Each wheel axle of a tracked caravan mover is held at both ends by arms that slide in the track frame to set the track. Design the arm at the inner end. All distances run from the axle's centre toward the machine's middle.

- The axle's end is 19.95 mm across and doesn't turn.
- The frame's channel is 41.6 mm high and 8.5 mm deep, closed behind by a plate. It begins at 54 mm.
- An M8 bolt at 73 mm comes across from the opposite arm and clamps both with 15 kN. There is no room for a nut behind.
- A 2 mm finger guard lies on the arm's inner face, held at two points 22 mm along and 13 mm above and below the axis.
- Stay within 90 mm, or the arm meets the gearmotor when the track is slackened.
- Load at the axle: 800 N vertically and 1 kN along the arm.
- Outdoor use; 6,000 a year.

With no room for a nut, the arm itself has to be the nut. That sets the thickness: 8 mm of S355 gives the M8 bolt more thread than a standard 6.8 mm nut, and still lies 0.5 mm inside the channel.

A flat plate does everything else, so it is laser-cut. The axle's eye is then reamed to 20 mm, and the M8 hole and two M4 holes for the guard are tapped. Zinc plating protects it outdoors.

The plate is 41 mm high, which leaves 0.6 mm to slide. It runs 88 mm inward and 22 mm beyond the axle, where its corners are cut off by 10 mm. A 30 × 22 mm window takes out about 38 g. The strips above and below it are 9.5 mm deep; 800 N at the axle bends them to roughly 70 MPa, far below the steel's 355 MPa yield.

CAD program (CadQuery, mm):

```python
"""Inner arm. The axle's centre is the origin, and the machine's middle lies toward -x."""

import cadquery as cq

AXLE_X = 130
ARM_W = 41
ARM_CORNER = 10
ARM_WINDOW = (30, 22)
INNER_ARM = (88, 22, 8)
BOLT_X = 57
BEARING_BORE = 20
SHIELD_SCREWS = ((-22, -13), (-22, 13))

tail, nose, thick = INNER_ARM
bolt_hole = 8  # tapped M8: one bolt clamps both arms

plate = (
    cq.Workplane("XY")
    .polyline(
        [
            (-tail, -ARM_W / 2),
            (nose - ARM_CORNER, -ARM_W / 2),
            (nose, -ARM_W / 2 + ARM_CORNER),
            (nose, ARM_W / 2 - ARM_CORNER),
            (nose - ARM_CORNER, ARM_W / 2),
            (-tail, ARM_W / 2),
        ]
    )
    .close()
    .extrude(thick)
    .edges("|Z")
    .fillet(2)
    .faces(">Z")
    .workplane(origin=(0, 0, 0))
    .hole(BEARING_BORE)
    .faces(">Z")
    .workplane(origin=(0, 0, 0))
    .pushPoints([(BOLT_X - AXLE_X, 0)])
    .hole(bolt_hole)
    .faces(">Z")
    .workplane(origin=(0, 0, 0))
    .pushPoints(SHIELD_SCREWS)
    .hole(4)
)

window = (
    cq.Workplane("XY")
    .center(BOLT_X - AXLE_X + ARM_WINDOW[0], 0)
    .rect(*ARM_WINDOW)
    .extrude(thick)
    .edges("|Z")
    .fillet(8)
)

result = plate.cut(window)
```
